A gravity flap in an air valve swings 25 degrees on a 4 mm stainless pin. Please design the bearing for each pin end.

Take the inner face of the valve's cheek as datum. The cheek is 2 mm aluminium with a reamed 6 mm hole. The flap's end face is 2 mm inside the datum, and its rolled knuckle is 8.1 mm across. The pin is fixed in the flap, turns with it, and ends 4 mm outside the datum. A second pin runs parallel, 14 mm away.

Each bearing carries about 3 N. It works in warm air with hydrogen peroxide vapour, can't be greased, and must let the flap fall shut by its own weight. Apart from the flap's end, nothing is there to keep the bearing from wandering inwards. There are two flaps in a machine, so 600 bearings a year.

Low friction without grease, in peroxide vapour, points to PTFE. The load is small: 3 N on a 4 × 5.5 mm bearing area is under 0.2 MPa. At 600 a year I turn the bush from 8 mm rod and part it off.

The body is 6.06 mm across, a light press in the 6 mm hole, with a 0.4 mm chamfer to start it. The bore is 4.2 mm, so the pin stays free after the press has closed it slightly.

A flange 7.6 mm across and 1.5 mm thick sits on the inner side of the cheek. It stops the bush going outwards and keeps the flap off the aluminium. The flap's end is then only 0.5 mm away, so it also stops the bush from working inwards. The body runs 4 mm out from the flange, level with the pin's end.

The part in build123d (millimetres):

```python
"""Flap bush."""

from build123d import *

PIN_D = 4
BUSH_D = 6
BUSH_FLANGE = 1.5
BUSH_L = 4


def outline(corners, plane=Plane.XY, inset=0):
    """A sketch through corners (u, v) or (u, v, radius), drawn in by inset."""
    with BuildSketch() as sketch:
        Polygon(*[corner[:2] for corner in corners], align=None)
        for corner in corners:
            if corner[2:] and corner[2]:
                fillet(sketch.vertices().sort_by_distance((*corner[:2], 0))[0], corner[2])
        if inset:
            offset(amount=-inset, kind=Kind.INTERSECTION)
    return plane * sketch.sketch


BUSH_LINE = [(PIN_D / 2 + 0.1, -BUSH_FLANGE), (3.8, -BUSH_FLANGE), (3.8, 0), (BUSH_D / 2 + 0.03, 0), (BUSH_D / 2 + 0.03, BUSH_L - 0.4), (BUSH_D / 2 - 0.37, BUSH_L), (PIN_D / 2 + 0.1, BUSH_L)]
corners = BUSH_LINE

with BuildPart() as piece:
    revolve(outline(corners, Plane.XZ), Axis.Z)

result = piece.part
```
